Needed: the conductor that joins two clamped wires in a terminal block, 1,000,000 a year. Measure x from its middle and z from its underside.

- Screws stand on its top at x = ±22.8 and press with 750 N, at worst 1,100 N. Wires are pressed against its underside at the same places.
- A steel loop surrounds it at each screw, 5 mm long and 2.8 mm wide inside, with 1.6 mm of height for the bar. The loops are slid on over the ends.
- Elsewhere it lies in a slot 4.6 mm wide, and must sit centred there. The ends may reach x = ±26.7.
- A comb's pin grips in a window at x = 15.8, 2.4 mm along the bar and 1.6 mm across.
- It carries 24 A continuously and 300 A for one second, with little heat.
- Strip of a single width is bought for it.

Low heat in a small section calls for copper; brass would lose about four times as much. The bar is 2.5 × 1.5 mm, which leaves 0.15 mm each side in the loops. Over the 45.6 mm between screws that is about 0.2 mΩ, or 0.12 W at 24 A.

A 1.6 mm window would leave webs of only 0.45 mm in a 2.5 mm bar, so it sits in a pad 4.3 mm wide, with 1.35 mm webs and 4.05 mm² in all. A second pad at x = −3.25 helps to keep the bar central in its slot. Both pads end short of the loops.

Two cross grooves under each screw, 0.15 mm deep, bite into the wire. They make the smallest section, 3.45 mm², which carries 300 A at 87 A/mm².

A progressive die crops the bar lengthwise from 4.3 mm strip. Tumbling takes off the burrs, and tin keeps the contact faces from oxidising.

The model, in build123d:

```python
"""Lower bar."""

from build123d import *

BASE_END, TIER_END, STEP = 32, 33 / 2, 18.75
TIER_X = BASE_END - STEP - TIER_END
INSET = 9.2
LOWER_REACH = BASE_END - INSET
BRIDGE_X = 15.8
BAR_T, BAR_W, BAR_R = 1.5, 2.5, 0.75
PAD_L, PAD_W, BAR_END = 6, 4.3, 3.7
WINDOW_L, WINDOW_W = 2.4, 1.6
GROOVE_L, GROOVE_W, GROOVE_DEPTH, GROOVE_PITCH = 2, 0.5, 0.15, 2.8
LOWER_BAR = (LOWER_REACH, [BRIDGE_X, TIER_X])


def moved(points, dx=0, dz=0, side=1):
    return [(dx + side * x, dz + z, *r) for x, z, *r in points][::side]


def both(half, middle=0):
    return moved(half, middle) + moved(half, middle, side=-1)


def outline(corners):
    with BuildSketch() as sketch:
        with BuildLine():
            FilletPolyline([c[:2] for c in corners], radius=[c[2] for c in corners], close=True)
        make_face()
    return sketch.sketch


def bar_edge(reach, pads):
    """A bar is narrow where it passes the steel loops; its pads centre it in its slot, and the first has the window for the comb's pin."""
    end = reach + BAR_END
    pad = both([(PAD_L / 2 + 1, BAR_W / 2, BAR_R), (PAD_L / 2, PAD_W / 2, BAR_R)])
    return [(end, BAR_W / 2, 0), *(corner for x in pads for corner in moved(pad, x)), (-end, BAR_W / 2, 0)]


def grooves(reach):
    """Cross grooves in the underside bite into the wire."""
    return [side * reach + step * GROOVE_PITCH / 2 for side in (1, -1) for step in (1, -1)]


def make_bar(reach, pads):
    edge = bar_edge(reach, pads)
    with BuildPart() as bar:
        with BuildSketch():
            add(outline(edge + [(x, -y, r) for x, y, r in reversed(edge)]))
            with Locations((pads[0], 0)):
                RectangleRounded(WINDOW_L, WINDOW_W, BAR_R, mode=Mode.SUBTRACT)
        extrude(amount=BAR_T)
        with BuildSketch(), Locations([(x, 0) for x in grooves(reach)]):
            Rectangle(GROOVE_W, GROOVE_L)
        extrude(amount=GROOVE_DEPTH, mode=Mode.SUBTRACT)
    return bar.part


result = make_bar(*LOWER_BAR)
```
